This is the bladed half of a fan wheel that must make about 2,500 Pa of suction at 20,000 rpm in a window cleaning robot, with damp air entering through an inlet 24 mm wide. Seen from the inlet, it turns clockwise. Measured along the shaft from its 5 mm shoulder toward the inlet, the shaft is 4 mm thick with a flat 1.5 mm from its centre and takes a nut at 8 mm, and a front shroud, 61 mm across, is to be joined to the blades with its inner face at 8.7 mm. The housing has a radius of 34 mm. The disc of the motor's carrier begins 1.5 mm behind the shoulder, but the carrier's guide vanes, from a radius of 26.5 mm outward, reach 0.5 mm past the shoulder toward the inlet. 100,000 wheels are needed a year.

At 61 mm and 20,000 rpm the tips run at 64 m/s. Air density × speed² is then 4,900 Pa, so the wheel has to turn about half of it into pressure. Nine backward-curved blades, from a radius of 14 to 29 mm, should do that; a sample will tell.

Glass-filled nylon is stiff and light enough for the speed: its density × speed² is only about 5.6 MPa. The back plate is 1.5 mm thick and the blades 1.2 mm, with roots rounded to 0.6 mm. They are 0.6 mm longer than the gap to the shroud, so that their tips can be welded into it.

The hub is 8 mm long, fills the space between shoulder and nut, and has a flat in its bore to carry the torque. On the back stands a land 0.7 mm high at a radius of 26 mm. Trimming it balances the finished rotor without touching the plate. Its top is 1.3 mm from the shoulder, so it clears the carrier's vanes by 0.8 mm.

The model, in FreeCAD:

```python
"""Impeller. With its shroud welded on, it is balanced on the motor to 0.1 g mm by trimming the land on its back.

The shaft's shoulder is at z = 48.5, and the inlet lies toward -Z."""

import math
import FreeCAD as App
import Part
from FreeCAD import Vector

DRAFT = 0.6
ROOT_R = 0.6
INLET_D = 24
IMPELLER_D, BLADES, BLADE_T, BLADE_SWEEP, IMPELLER_T = 61, 9, 1.2, 55, 1.5
SHROUD_Z, BACKPLATE_Z, BLADE_SEAT, IMPELLER_HUB_D = 38.3, 45, 0.6, 8.5
BALANCE_R, BALANCE_W, BALANCE_H = 26, 2, 0.7
FAN_SHAFT_D = 4
FAN_SHAFT_FLAT = 1.5
ORIGIN, Z = Vector(0, 0, 0), Vector(0, 0, 1)


def tan(degrees):
    return math.tan(math.radians(degrees))


def polar(r, degrees):
    return Vector(r * math.cos(math.radians(degrees)), r * math.sin(math.radians(degrees)), 0)


def ring(r, w0, w1, z0, z1, angle=360):
    """A ring about Z with the mean radius r, w0 wide at z0 and w1 wide at z1 above it."""
    base = Vector(0, 0, z0)
    outer = Part.makeCone(r + w0 / 2, r + w1 / 2, z1 - z0, base, Z, angle)
    inner = Part.makeCone(r - w0 / 2, r - w1 / 2, z1 - z0, base, Z, angle)
    return outer.cut(inner)


def post(d, z0, z1, draft):
    """A round post that stands on z0 and is d across at its tip z1."""
    height = abs(z1 - z0)
    return Part.makeCone(d / 2 + height * tan(draft), d / 2, height, Vector(0, 0, z0), Vector(0, 0, z1 - z0))


def flat_edges(shape, z, max_length):
    """The edges on the level z that are shorter than max_length."""
    return [e for e in shape.Edges if e.Length < max_length and all(abs(v.Z - z) < 0.001 for v in e.Vertexes)]


def round_roots(shape, z, radius=ROOT_R):
    """Rounds the root of every wall that stands on the level z or hangs from it."""
    # the backplate's rim is the longest edge and stays sharp
    return shape.makeFillet(radius, flat_edges(shape, z, math.pi * IMPELLER_D - 1))


def blade(thickness, root_z, tip_z):
    """One backward-curved blade."""
    r0, r1 = INLET_D / 2 + 2, IMPELLER_D / 2 - 1.4
    start, end = polar(r0, 0), polar(r1, -BLADE_SWEEP)
    circle = Part.Arc(start, polar((r0 + r1) / 2, -0.6 * BLADE_SWEEP), end).toShape().Curve
    center, radius = circle.Center, circle.Radius
    start_angle, end_angle = (math.degrees(math.atan2(p.y - center.y, p.x - center.x)) for p in (start, end))
    sweep = start_angle - end_angle

    height = root_z - tip_z
    tip_t = thickness - 2 * height * tan(DRAFT)
    body = ring(radius, tip_t, thickness, tip_z, root_z, sweep)
    # half a cone rounds each end
    cap = Part.makeCone(tip_t / 2, thickness / 2, height, Vector(radius, 0, tip_z), Z, 180)
    caps = [cap.rotated(ORIGIN, Z, sweep), cap.rotated(Vector(radius, 0, 0), Z, 180)]
    solid = body.multiFuse(caps).removeSplitter()
    return solid.rotated(ORIGIN, Z, end_angle).translated(center)


def fan_shaft(z0, z1, grow=0.0):
    shaft = Part.makeCylinder(FAN_SHAFT_D / 2 + grow, z1 - z0, Vector(0, 0, z0))
    flat = Part.makeBox(FAN_SHAFT_D, 2 * FAN_SHAFT_D, z1 - z0, Vector(FAN_SHAFT_FLAT + grow, -FAN_SHAFT_D, z0))
    return shaft.cut(flat)


IMPELLER_HUB_Z = (BACKPLATE_Z - 4.5, BACKPLATE_Z + IMPELLER_T + 2)

back_z = BACKPLATE_Z + IMPELLER_T
impeller = Part.makeCylinder(IMPELLER_D / 2, IMPELLER_T, Vector(0, 0, BACKPLATE_Z))
parts = [ring(BALANCE_R, BALANCE_W + 0.8, BALANCE_W, back_z, back_z + BALANCE_H)]
for z in IMPELLER_HUB_Z:
    parts.append(post(IMPELLER_HUB_D - 0.5, BACKPLATE_Z, z, 4))
one_blade = blade(BLADE_T + 0.12, BACKPLATE_Z, SHROUD_Z + IMPELLER_T - BLADE_SEAT)
for i in range(BLADES):
    parts.append(one_blade.rotated(ORIGIN, Z, i * 360 / BLADES))
impeller = impeller.multiFuse(parts).removeSplitter()
impeller = round_roots(impeller, BACKPLATE_Z)
impeller = round_roots(impeller, back_z)
impeller = impeller.cut(fan_shaft(*IMPELLER_HUB_Z, 0.01))
impeller = impeller.makeChamfer(0.2, flat_edges(impeller, IMPELLER_HUB_Z[1], math.pi * FAN_SHAFT_D))

result = impeller
Part.show(result)
```
